Each leg of a stepping robot hangs on a pin that stands out of its crank. Please design the pin.

From the crank's outer face, the crank is 12 mm thick inward and has a reamed hole of 10 mm, with a set screw from the edge. Outward comes the leg's plain bush: bore 12, 15 mm long, PTFE-lined. A greased felt ring of 18 mm diameter lies round the bush's outer end, and the pin has to hold ring and leg in place.

The leg stays upright while the crank turns right round, so the bush rubs all the time at 60 rpm. The worst load is 300 N at the middle of the bush. Sand and cement water splash this joint. We build 800 a year.

The joint never stops rubbing and grit will reach it, so the journal must be hard and rustproof. I use stainless 420, turned from bar. The journal is then hardened and ground in one set-up with the seat, so the two share one axis.

The seat is 10.04 mm by 12, a press fit in the 10 mm hole. The journal is 11.92 mm, which gives 0.08 of play in the bush, and 15.5 long, which gives the leg 0.5 of end play. The step between them stops the pin at the crank's face.

An 18 mm head, 2 thick, retains the leg and covers the felt. Beyond it is a 12 mm end, 3 long.

Bending is worst at the crank's face: 300 N × 7.5 mm on a 10 mm section gives 23 MPa. Mean pressure in the bush is 1.7 MPa (300 / (12 × 15)).

CAD program (CadQuery, mm):

```python
"""Crank pin. z points outward from the pin's inner end; the crank's outer face is at z = 12."""

import cadquery as cq

PIN_SEAT = 10
LEAD_IN = 0.5
CRANK_T = 12
BUSH_L = 15
PIN_D = 11.92
PIN_HEAD = 18
PIN_END_PLAY = 0.5

seat = cq.Workplane("XY").circle((PIN_SEAT + 0.04) / 2).extrude(CRANK_T).faces("<Z").edges().chamfer(LEAD_IN)

# its journal is hardened, and ground with its seat
journal = seat.faces(">Z").workplane().circle(PIN_D / 2).extrude(BUSH_L + PIN_END_PLAY)

head = (
    journal.faces(">Z").workplane().circle(PIN_HEAD / 2).extrude(2)
    .edges(cq.selectors.RadiusNthSelector(-1)).chamfer(LEAD_IN)
)

result = (
    head.faces(">Z").workplane().circle(12 / 2).extrude(3)
    .faces(">Z").edges().chamfer(LEAD_IN)
)
```
